- End link of a prosthetic thumb; it presses against the fingers with up to 5.8 N.
- It should lean back toward its end, as a natural thumb does.
- Datum: the joint's pin axis; z toward the tip, palm side -y.
- Pin: 2 mm, across a 7 mm slot whose floor lies at z = -7.7. Travel 0 to 80°; a stop is needed when straight.
- Two cords end in this link: a 0.8 mm tendon from 5.3 in front of the pin, up to 79 N, and a 1 mm cord from 3.45 behind it, up to 225 N. Both come with spliced eyes.
- Bare metal is accepted; use is dry and indoors.
- 50 a year.

A curved, hollow part with cords inside suits investment casting. I use A356 with 1.2 mm walls. The sections are round, 16.4 mm at the shoulder and 13.4 at the end, and they lean back by 8, 18 and finally 20 degrees.

Both eyes share one 2 × 10 mm pin, pressed across the hollow 7.7 mm short of the end. Together they pull 304 N. Each end of the pin has 2.4 mm of seat, of which the lead-in on one side leaves 2.0, so 152 / (2 × 2.0) = 38 MPa, well below the alloy's yield. The body is wider than the pin is long, so no pin end touches what is held. A 5.2 mm bore in the end gives sight of the eyes during assembly.

The tongue is 5.6 wide, and 6.6 over the flanges of its two bushes, in the 7 mm slot. It is deep, and its sole comes down on the slot's floor when the joint is straight. One 1.2 mm groove round the tongue guides the tendon in front and the cord behind.

The part in CadQuery (millimetres):

```python
"""Thumb tip."""

import math
import cadquery as cq

TENDON_D = 0.8
CORD_D = 1

SHOULDER = 7.4  # from the pin to the outer link's shoulder
TONGUE = 5.4  # radius of the tongue on the palm side
FLOOR = 7.7  # from the pin to the floor of the fork
ENTERS = 4.3  # lever at which the tendon enters the shoulder
LIP = 11  # from the pin to where the outer link's channel begins to flare
BACK = 3.45  # lever of the cord behind the pin
WALL = 1.2
SHOULDER_T = 1.4
TIP_TONGUE_W = 5.6
STOP_GAP = 0.05
BUSH_D = 3.5
PIN_GRIP = 0.05
PIN_MOUTH = 0.5
ANCHOR = (2, 10)
PIN_BOSS_D = 4.4
CHANNEL_D = 1.6
LIP_R = 4
LANE_W = 1.2
CORE_PRINT = 2.5
TIP_L = 21
TIP_BORE = 5.2
ANCHOR_Z = 14
THUMB_TIP_ROWS = [(SHOULDER, 16.4, 2.5, 0), (18.5, 16.2, 3.5, 8), (27.5, 15.2, 6.2, 18), (36.8, 13.4, 9.4, 20)]  # z, diameter, y, lean
IP_HEEL = (6.6, (10.4, -3.8), 8.6)


def polar(r, angle):
    return r * math.cos(math.radians(angle)), r * math.sin(math.radians(angle))


def at(place, *point):
    return cq.Vector(*(place * cq.Location(cq.Vector(*point))).toTuple()[0])


def leaning(y, z, lean):
    return cq.Location(cq.Vector(0, y, z), cq.Vector(1, 0, 0), -lean)


THUMB_END = leaning(THUMB_TIP_ROWS[-1][2], THUMB_TIP_ROWS[-1][0], THUMB_TIP_ROWS[-1][3])
THUMB_ANCHOR = THUMB_END * cq.Location(cq.Vector(0, 0, ANCHOR_Z - TIP_L))


def bore(a, b, d, past=0.0):
    """A straight channel from a to b, which runs on by past at each end."""
    along = (b - a).normalized()
    return cq.Solid.makeCylinder(d / 2, (b - a).Length + 2 * past, a - along * past, along)


def side_plane(width):
    """The plane on which a side profile in y and z starts, to be extruded evenly about x."""
    return cq.Workplane("YZ", origin=(-width / 2, 0, 0))


def side_box(y0, z0, y1, z1, width=30.0):
    return cq.Workplane("XY", origin=(0, y0, z0)).box(width, y1 - y0, z1 - z0, centered=(True, False, False))


def pin_mouth(place, pin):
    """The cast lead-in of a pin's seat."""
    r, mouth, entry = (pin[0] - PIN_GRIP) / 2 - 0.1, (pin[0] + PIN_MOUTH) / 2, pin[1] / 2
    hole = (
        cq.Workplane("XY")
        .polyline([(-entry - 7, 0), (0.6 - entry, 0), (0.6 - entry, r), (-entry - 0.1, mouth), (-entry - 7, mouth)])
        .close()
        .revolve(360, (0, 0, 0), (1, 0, 0))
    )
    return hole.val().moved(place)


def lip(start, ahead, beyond):
    """A channel's mouth. Its palm side falls away in an arc, on which the tendon bends."""
    x_dir = cq.Vector(0, -1, 0) + ahead * ahead.y
    sections = []
    for angle in (0, 15, 30, 45, 60):
        sag, length = polar(LIP_R, angle)
        sections.append(
            cq.Workplane(cq.Plane(start + ahead * length, x_dir, ahead))
            .pushPoints([((LIP_R - sag) / 2, 0)])
            .ellipse((CHANNEL_D + LIP_R - sag) / 2 + 0.05, CHANNEL_D / 2 + (LIP_R - sag) / 6 + 0.04)
            .val()
        )
    mouth = cq.Workplane(obj=cq.Solid.makeLoft(sections))
    return mouth.union(cq.Workplane(obj=cq.Solid.extrudeLinear(sections[-1], [], ahead * beyond)))


def thumb_tongue(heel):
    """A deep tongue, whose sole stands on the fork's floor when the joint is straight."""
    t, sole, top = TONGUE, STOP_GAP - FLOOR, SHOULDER
    # the heel's arc is upright at its upper end
    dy, dz = heel[1][0] - heel[0], heel[1][1] - sole
    r = (dy**2 + dz**2) / (2 * dy)
    y, z = polar(r, -math.degrees(math.atan2(dz, r - dy)) / 2)
    return (
        side_plane(TIP_TONGUE_W)
        .moveTo(-t, 0)
        .threePointArc((-0.62 * t, 0.72 * sole), (2, sole))
        .lineTo(heel[0], sole)
        .threePointArc((heel[1][0] - r + y, heel[1][1] + z), heel[1])
        .lineTo(heel[2], top - 0.2)
        .lineTo(heel[2] - 2, top + 1)
        .lineTo(2 - t, top + 1)
        .lineTo(-t, top - 0.5)
        .close()
        .extrude(TIP_TONGUE_W)
    )


def thumb_lane(reach):
    """One groove round the pin takes the tendon in front and the cord behind, which goes on through the shoulder."""
    r, top, low, front = BACK - CORD_D / 2, SHOULDER + SHOULDER_T + 0.5, -FLOOR - CORE_PRINT, -TONGUE - CORE_PRINT
    return (
        side_plane(LANE_W)
        .moveTo(-r, 0)
        .threePointArc((0, -r), (r, 0))
        .lineTo(r, top)
        .lineTo(reach, top)
        .lineTo(reach, low)
        .lineTo(front, low)
        .lineTo(front, SHOULDER)
        .lineTo(-r, SHOULDER)
        .close()
        .extrude(LANE_W)
    )


def thumb_tip_way():
    """The tendon's way from its lip to the anchor pin."""
    return cq.Vector(0, 0.8 - ENTERS, LIP), at(THUMB_ANCHOR, 0, -(ANCHOR[0] + TENDON_D) / 2, 0)


def thumb_tip_body(inset=0.0):
    sections = [cq.Workplane(cq.Plane(leaning(y, z, lean))).circle(d / 2 - inset).val() for z, d, y, lean in THUMB_TIP_ROWS]
    return cq.Workplane(obj=cq.Solid.makeLoft(sections))


(low, high), end = thumb_tip_way(), THUMB_TIP_ROWS[-1][1] / 2

# the outside
pattern = (
    thumb_tip_body()
    .union(cq.Workplane(obj=cq.Solid.makeCone(end - 0.1, end - 0.9, 0.7).moved(THUMB_END)))
    .union(thumb_tongue(IP_HEEL))
    .cut(cq.Workplane(obj=pin_mouth(THUMB_ANCHOR, ANCHOR)))
)

# the hollow and the cords' ways
core = (
    thumb_tip_body(WALL)
    .cut(side_box(-15, 0, 15, SHOULDER + SHOULDER_T))
    .cut(side_box(-15, 0, low.y + 0.4, low.z + 0.6))
    .cut(cq.Workplane(obj=side_box(-15, -1, 15, 5).val().moved(THUMB_END)))
)
for side in (-1, 1):
    core = core.cut(cq.Workplane(obj=bore(at(THUMB_ANCHOR, side * TIP_BORE / 2, 0, 0), at(THUMB_ANCHOR, side * 12, 0, 0), PIN_BOSS_D)))
core = (
    core.union(cq.Workplane(obj=bore(at(THUMB_END, 0, 0, -2), at(THUMB_END, 0, 0, CORE_PRINT + 1), TIP_BORE)))
    .union(thumb_lane(BACK + 2.2))
    .union(cq.Workplane(obj=bore(low, (low + high) * 0.5, CHANNEL_D, 0.1)))
    .union(lip(low, (low - high).normalized(), 1))
)

# the bush's seat, and that of the anchor pin
half = TIP_TONGUE_W / 2
bush_seat = bore(cq.Vector(-half, 0, 0), cq.Vector(half + 0.5, 0, 0), BUSH_D)
anchor_seat = bore(at(THUMB_ANCHOR, -ANCHOR[1] / 2, 0, 0), at(THUMB_ANCHOR, ANCHOR[1] / 2, 0, 0), ANCHOR[0] - PIN_GRIP)

result = pattern.cut(core).cut(cq.Workplane(obj=bush_seat)).cut(cq.Workplane(obj=anchor_seat))
```
